- Tensions two belts inside a robot's upper arm. It carries two rollers that press on the belts' backs.
- Datum: the arm's middle plane. The side plates are 3 mm aluminium 6061-T6. Their inner faces are at x = ±79, each with a slot 4.5 mm wide and 18 mm of travel for an M4 screw.
- Rollers: 20 mm outside, 8.2 mm bore, lying from 0.1 to 54.5 mm on each side of the middle. They must turn freely and not drift outward.
- The belts run at 17.7 to 26.7 mm on each side. Each presses its roller with up to 80 N.
- Each belt must be set on its own, from outside the arm.
- One per arm, 100 arms a year.

One rod across the arm serves both belts, because each end can be shifted in its own slot before it is clamped. A shift at one end moves the near roller by 0.64 of it and the far one by 0.36. So to move one roller 1 mm and leave the other, its end goes 2.3 mm and the other end 1.3 mm back. It is 158 mm long, the distance between the plates, so the M4 screws pull the plates onto its ends. Beside the slot an end bears on only 9.3 mm² of aluminium, which yields at about 275 MPa. A usual 2.5 N m would press it with 3.1 kN, or 336 MPa, and dent it, so the screws are tightened to 1 N m. That gives 1.25 kN and 134 MPa, and at a friction of 0.15 it holds 190 N against the 80 N at each end. The threads are 10 mm deep.

The rollers' bore sets the diameter at 8 mm. With 80 N at 57 mm from each end, the middle bends with 4.5 N m, which is 91 MPa.

Two clips keep the rollers from drifting, in grooves 6 mm in diameter at 54.6 mm from the middle. Bending there has fallen to 80 N × 24.4 mm = 2.0 N m, or 92 MPa on the smaller section. So the grooves hardly raise the nominal stress. Their sharp corners about treble it locally, to some 280 MPa, which is still below the 400 MPa or so at which cold-drawn free-cutting steel yields.

Free-cutting steel suits a piece that is only cut to length, grooved and tapped. Zinc plating keeps it from rusting. The rollers meet at the middle and need no stop there.

CAD program (build123d, mm):

```python
"""Arm tension rod, drawn along z from one end; the arm's middle plane is at z = 79. Each wrist belt has its own roller, since the two run opposite ways when the hand rolls.
The belts are a matched pair, and each is set mainly by the rod's end on its side."""

import math
from build123d import *

END_PLAY = 0.1
EDGE = 0.5  # lead-in chamfer
PITCH_OF = {2: 0.4, 2.5: 0.45, 3: 0.5, 4: 0.7, 5: 0.8, 6: 1}
CLIPS = {6: (12, 0.7), 7: (14, 0.9), 8: (16, 1), 12: (23, 1.3)}  # DIN 6799, groove: outside, thickness
ARM_X = 79
ROD_D = 8
IDLER_X = 54.5


def rectangle(x0, y0, x1, y1, radius=0):
    return [(x0, y0, radius), (x1, y0, radius), (x1, y1, radius), (x0, y1, radius)]


def figure(plane, corners):
    """A sketch through corners (x, y) or (x, y, radius)."""
    with BuildSketch(plane) as sketch:
        Polygon(*[c[:2] for c in corners], align=None)
        for x, y, radius in (c for c in corners if len(c) > 2 and c[2]):
            fillet(sketch.vertices().sort_by_distance((x, y, 0))[0], radius)
    return sketch.sketch


def rounds(plane, points, d, height, mode=Mode.ADD):
    with BuildSketch(plane) as sketch:
        with Locations(*points):
            Circle(d / 2)
    extrude(sketch.sketch, abs(height), dir=plane.z_dir * math.copysign(1, height), mode=mode)


def holes(plane, points, d, depth):
    """Holes along the plane's normal; a negative depth goes against it."""
    rounds(plane, points, d, depth, Mode.SUBTRACT)


def tapped(plane, points, d, depth):
    """Blind threads, with the core hole drilled 3 pitches deeper."""
    holes(plane, points, d, depth)
    holes(plane, points, d - PITCH_OF[d], depth + math.copysign(3 * PITCH_OF[d], depth))


def spun(outline, mode=Mode.ADD):
    """Revolves an outline of (radius, z) about Z."""
    revolve(figure(Plane.XZ, outline), Axis.Z, mode=mode)


def stepped(steps, bore=0, edge=EDGE, mode=Mode.ADD):
    """Revolves steps (diameter, z from, z to) round a bore, with a chamfer at each end."""
    outline = [p for d, z0, z1 in steps for p in ((d / 2, z0), (d / 2, z1))]
    (r0, z0), (r1, z1), r = outline[0], outline[-1], bore / 2
    inside = [(r + edge, z1), (r, z1 - edge), (r, z0 + edge), (r + edge, z0)] if bore else [(0, z1), (0, z0)]
    spun([(r0 - edge, z0), (r0, z0 + edge), *outline[1:-1], (r1, z1 - edge), (r1 - edge, z1), *inside], mode)


def clip_groove(shaft, groove, z, side=1):
    z1 = z + side * (CLIPS[groove][1] + 0.05)
    spun(rectangle(groove / 2, min(z, z1), shaft, max(z, z1)), Mode.SUBTRACT)


def pillar(d, length, screw, depth):
    """A round spacer, tapped at both ends."""
    stepped([(d, 0, length)])
    tapped(Plane.XY, [(0, 0)], screw, depth)
    tapped(Plane.XY.offset(length), [(0, 0)], screw, -depth)


with BuildPart() as rod:
    pillar(ROD_D, 2 * ARM_X, 4, 10)
    for side in (-1, 1):
        clip_groove(ROD_D, 6, ARM_X + side * (IDLER_X + END_PLAY), side)

result = rod.part
```
